This wall closes the front of a spaceplane's cargo bay, stiffens the hull there and takes the pull of two parachute bridles, up to 34 kN a side. With x from the centreline, y toward the belly and the bay's front edge as datum plane, the hull's inside there has a flat belly at y 387, chines of R198 about (±300, 189), shoulders of R158 about (±560, −215) and a back of R688 about (0, 40), joined by straight tangents, and it narrows toward the nose. Beyond y −515 the hull's back is a separate crown, which unscrews to reach the avionics ahead of the wall. Two M10 screws a side go from the bay through the wall into the bridle blocks, which end 38 mm ahead of the datum, at (±549, −352) and (±523, −370); cable bundles within 70 mm pass at (±565, −50), a hinge-pin key needs a way through at (80, 282), and one wall is needed a year.

A flat plate would give the hull only its edge to bond to. I press the wall from phenolic (bakelite) as a shallow dish.

- The web is 12 thick and stands 38 ahead of the bay, where the bridle blocks end.
- A flange of the same thickness runs aft from its rim to the bay's edge. It gives a 38-wide bond along the belly and up both sides to the crown, with 0.1 left for the adhesive. Under the crown it stays dry, so that the crown still comes off.
- The hull widens aft, so the flange flares and leaves the mould freely.
- The two cable ways and the key's way are moulded, 80 across and widening slightly for the same reason.
- The four 11 mm screw holes are drilled afterwards in a jig.

If one side's two screws took the whole 34 kN, they would press on the web with 17,000 / (10 × 12) = 142 MPa, a lot for phenolic. The hull side must share that load, and a proof pull has to show it.

The part in CadQuery (millimetres):

```python
"""Fore bay bulkhead. Z runs aft from the craft's nose tip, and the bay's front edge lies at z = 1900."""

import math
import cadquery as cq

MID_PLATE = 9.53
CLEAR = {3: 3.4, 4: 4.5, 5: 5.5, 6: 6.6, 8: 9, 10: 11, 12: 13.5}
CLEVIS_PIN_Z = 40
CAP_Z, BAY_Z0, BAY_Z1 = 414, 1900, 3200
BELLY_Y, BELLY_SLOPE, FLANK, SIDE = 380, 4.2, 35, 118
HULL_ROWS = (  # z, shoulder x, y and radius, chine radius, top y
    (CAP_Z, 490, -100, 170, 250, -561),
    (BAY_Z0, 560, -215, 260, 300, -750),
    (BAY_Z1, 600, -220, 340, 330, -830))
HULL_DEPTH = 90
HULL_T = 12
SILL_Y = -520
FRAME_FLANGE = 38
SILL_GAP = 13
SILL_HINGE_OUT = 18
DOOR_ANCHOR = 650
DOOR_JACK_S = 110
FLOOR_Y = 330
BRIDLE_BLOCK_T = 60
FORE_BRIDLE_Y = -400
FORE_BRIDLE_Z = 1790
TRUNK_X, TRUNK_Y = 565, -50  # the harness runs along both sides
HULL_INSIDE = HULL_DEPTH + HULL_T
FRAME_Z = BAY_Z0 - FRAME_FLANGE


def sin(degrees):
    return math.sin(math.radians(degrees))


def cos(degrees):
    return math.cos(math.radians(degrees))


def both(size):
    return -size, size


def normal(angle):
    return cq.Vector(sin(angle), -cos(angle), 0)


def discs(z):
    """Centre and radius of the crown, the shoulder and the chine at that station."""
    a, b = next(pair for pair in zip(HULL_ROWS, HULL_ROWS[1:]) if z <= pair[1][0])
    _, x, y, shoulder, chine, top = (u + (v - u) * (z - a[0]) / (b[0] - a[0]) for u, v in zip(a, b))
    centre = cq.Vector(x, y, z)
    chine_y = BELLY_Y + (z - CAP_Z) * math.tan(math.radians(BELLY_SLOPE)) - chine
    crown = (centre.dot(normal(FLANK)) + shoulder + top * cos(FLANK)) / (1 - cos(FLANK))
    chine_x = (centre.dot(normal(SIDE)) + shoulder - chine + chine_y * cos(SIDE)) / sin(SIDE)
    return (cq.Vector(0, top + crown, z), crown), (centre, shoulder), (cq.Vector(chine_x, chine_y, z), chine)


def flank_x(y, z, depth=0):
    centre, radius = discs(z)[0]
    return (centre.dot(normal(FLANK)) + radius - depth + y * cos(FLANK)) / sin(FLANK)


def section(z, depth):
    crown, shoulder, chine = discs(z)
    arcs = [[centre + normal(angle) * (radius - depth) for angle in (first, (first + last) / 2, last)]
            for (centre, radius), first, last in ((crown, -FLANK, FLANK), (shoulder, FLANK, SIDE), (chine, SIDE, 180))]
    arcs += [[cq.Vector(-p.x, p.y, z) for p in arc[::-1]] for arc in arcs[:0:-1]]
    edges = []
    for arc, following in zip(arcs, [*arcs[1:], arcs[0]]):
        edges += [cq.Edge.makeThreePointArc(*arc), cq.Edge.makeLine(arc[2], following[0])]
    return edges


def hull(depth, z0, z1):
    """All that lies deeper than that under the outer surface, between two stations of one row pair."""
    near, far = section(z0, depth), section(z1, depth)
    faces = [cq.Face.makeFromWires(cq.Wire.assembleEdges(edges)) for edges in (near, far)]
    for a, b in zip(near, far):
        if a.geomType() == "LINE":  # two straight edges are parallel, so a plane lies between them
            corners = [a.startPoint(), a.endPoint(), b.endPoint(), b.startPoint()]
            faces.append(cq.Face.makeFromWires(cq.Wire.makePolygon(corners, close=True)))
        else:
            faces.append(cq.Face.makeRuledSurface(a, b))
    return cq.Workplane(obj=cq.Solid.makeSolid(cq.Shell.makeShell(faces)))


# On the line of the door's edge, at the front of the bay: Z runs aft along it
ends = [cq.Vector(-(flank_x(SILL_Y - MID_PLATE, z) + SILL_HINGE_OUT), SILL_Y - MID_PLATE - SILL_GAP / 2, z)
        for z in (BAY_Z0, BAY_Z1)]
along = (ends[1] - ends[0]).normalized()
DOOR_AXIS = cq.Plane(ends[0], cq.Vector(0, 1, 0).cross(along), along)

# a key reaches the door actuator's pin
KEY_HOLE = (DOOR_AXIS.toWorldCoords((DOOR_ANCHOR, 0, DOOR_JACK_S - 240)).x, FLOOR_Y - CLEVIS_PIN_Z - 8)
FRAME_CABLE_HOLES = [(x, TRUNK_Y) for x in both(TRUNK_X)]

# On the outside of the hull's flank, ahead of the bay; Y runs aft
at, aft = (cq.Vector(flank_x(FORE_BRIDLE_Y, z, HULL_DEPTH), FORE_BRIDLE_Y, z)
           for z in (FORE_BRIDLE_Z, FORE_BRIDLE_Z + 1))
FORE_BRIDLE = cq.Plane(at, normal(FLANK + 90), normal(FLANK + 90).cross(aft - at))

# The bridle block's bolts, where they meet the bulkhead
bolt_depth = HULL_T * math.sqrt(1 - FORE_BRIDLE.zDir.z ** 2) + BRIDLE_BLOCK_T - 14
block_reach = (FRAME_Z - FORE_BRIDLE.toWorldCoords((0, 0, -bolt_depth)).z) / FORE_BRIDLE.yDir.z
BLOCK_BOLTS = [FORE_BRIDLE.toWorldCoords((x, block_reach, -bolt_depth)) for x in both(16)]

# A web with a flange that is bonded into the hull
bulkhead = hull(HULL_INSIDE + 0.1, FRAME_Z, BAY_Z0).cut(hull(HULL_INSIDE + HULL_T, FRAME_Z + HULL_T, BAY_Z0))

way = cq.Solid.makeCone(40, 41, HULL_T + 2)
ways = (
    cq.Workplane("XY", origin=(0, 0, FRAME_Z - 1))
    .pushPoints(FRAME_CABLE_HOLES + [KEY_HOLE])
    .eachpoint(lambda loc: way.moved(loc))
)
bolts = (
    cq.Workplane("XY", origin=(0, 0, FRAME_Z - 1))
    .pushPoints([(side * bolt.x, bolt.y) for bolt in BLOCK_BOLTS for side in (1, -1)])
    .circle(CLEAR[10] / 2)
    .extrude(HULL_T + 2)
)

result = bulkhead.cut(ways).cut(bolts)
```
